A slow roller-chain drive (06B-1, about 4 m/min) needs something to press on its slack run and take up wear, running dry inside a closed case. It sits on a fixed round pin of 11.9 mm diameter, between a steel wall and the pin's head 25 mm away; measured from that wall, the chain's centre lies at 17.6 mm and its far edge at 24.4 mm. The pin can be moved along a slot, and at its highest setting there is room for a part 50 mm across, while the smaller sprocket, with 15 teeth, bends the chain to a radius of 22.9 mm; 60 are needed a year.

A plain ring does this job: it can turn on the pin as the chain passes, which spreads the wear round its rim. Acetal slides on steel without grease, so the case stays dry.

The outside is 36 mm. With half the chain's 8.2 mm height added, the chain's centre line bends at 22.1 mm, about as tightly as on the small sprocket. The 12 mm bore gives 0.1 mm of play on the pin and leaves a 12 mm wall to wear.

The length is 24.6 mm. That leaves 0.4 mm of end play between wall and head, yet still covers the chain's far edge. The ring is sawn from round bar and drilled, with no grooves or flanges, because the wall and the pin's head already keep it in place.

CAD program (OpenSCAD, mm):

```openscad
// Chain shoe. Presses the slack run down; moving its pin down the slot in the wall takes up 17 mm of chain.
//
// z = 0 is the end face next to the wall, 0.2 mm off it with the end play shared equally.

$fn = 96;

SHOE_D = 36;
SHOE_T = 25;
SHOE_BORE = 12;
SHOE_PLAY = 0.2;

eps = 0.01;

difference() {
    cylinder(d = SHOE_D, h = SHOE_T - 2 * SHOE_PLAY);
    translate([0, 0, -eps])
        cylinder(d = SHOE_BORE, h = SHOE_T - 2 * SHOE_PLAY + 2 * eps);
}
```
